The push handle of a hospital cart ends in an open steel box tube at hip height, pointing at the person who pushes. Close it.

- Tube: 75 × 25 mm outside, 2 mm wall, outer corners of 3 mm radius
- A crossbar is let into the tube's underside, to just above mid-height; its near side lies 12 mm in from the open end
- An M3 blind rivet nut sits in the middle of the tube's top wall, 11.5 mm in from the open end; its body is 5 mm across and hangs 7 mm into the bore
- People bump into the end, so it must be free of sharp edges
- Black, to match the tube
- It should not work loose or rattle
- Indoors, wiped with mild detergent
- One per cart, 150 a year

A cap with a plug behind it closes the tube and centres itself to within 0.4 mm. The visible part has the tube's own outline, 75 × 25 mm, and stands out 9 mm. That depth allows a 7 mm radius on the two long end edges, the ones that meet a hip. The remaining edges have 3 mm, which carries on the tube's corners.

The plug is 6 mm long and stops 6 mm short of the crossbar. The rivet nut is what limits it: a plug of 8 mm would come within 1 mm of the nut's body, and the nut bulges by about that much when it is set. At 6 mm the plug leaves 3 mm. At 70.2 × 20.2 mm it has 0.4 mm on each side in the tube's 71 × 21 mm bore: room for a gap-filling glue, which stops any rattle. The cap is held flush with the tube while that sets. A closer plug, with 0.15 mm on each side for a film of glue, would fit only at nominal size: the print can come out 0.3 mm over, and tube walls 0.2 mm over take another 0.4 mm from the bore. Together that is 0.7 mm, which would jam a plug with 0.3 mm of play in all, but not this one with 0.8 mm. It is hollow, with walls of 2.6 mm, to save powder.

At 150 a year a mould would never pay for so small a piece. It is printed in PA12, which takes knocks without cracking, and painted black.

CAD program (OpenSCAD, mm):

```openscad
// Arm cap.

$fn = 96;

POST_W = 75;
POST_T = 25;
POST_WALL = 2;
POST_R = 3;
ARM_CAP = 9;
CAP_R = 7;      // long edges of the top
LIP = 6;        // ends 3 short of the rivet nut's body, which bulges when it is set
eps = 0.01;

module rounded_rectangle(w, h, r) {
    offset(r) square([w - 2 * r, h - 2 * r], center = true);
}

// Bar along y, its ends rounded by POST_R
module bar() {
    rotate([90, 0, 0])
        rotate_extrude()
            hull() {
                translate([0, -POST_W / 2]) square([CAP_R - POST_R, POST_W]);
                for (s = [-1, 1])
                    translate([CAP_R - POST_R, s * (POST_W / 2 - POST_R)]) circle(POST_R);
            }
}

module top() {
    intersection() {
        // the lower bars lie below x = 0, so the sides meet the underside square
        hull()
            for (x = [-1, ARM_CAP - CAP_R], s = [-1, 1])
                translate([x, 0, s * (POST_T / 2 - CAP_R)]) bar();
        translate([0, -POST_W / 2 - 1, -POST_T / 2 - 1])
            cube([ARM_CAP + 1, POST_W + 2, POST_T + 2]);
    }
}

module lip() {
    translate([-LIP, 0, 0])
        rotate([90, 0, 90])
            linear_extrude(LIP + eps)
                difference() {
                    rounded_rectangle(POST_W - 2 * POST_WALL - 0.8, POST_T - 2 * POST_WALL - 0.8, 1.5);  // print and tube can take 0.7 of this play
                    rounded_rectangle(POST_W - 10, POST_T - 10, 1);
                }
}

union() {
    top();
    lip();
}
```
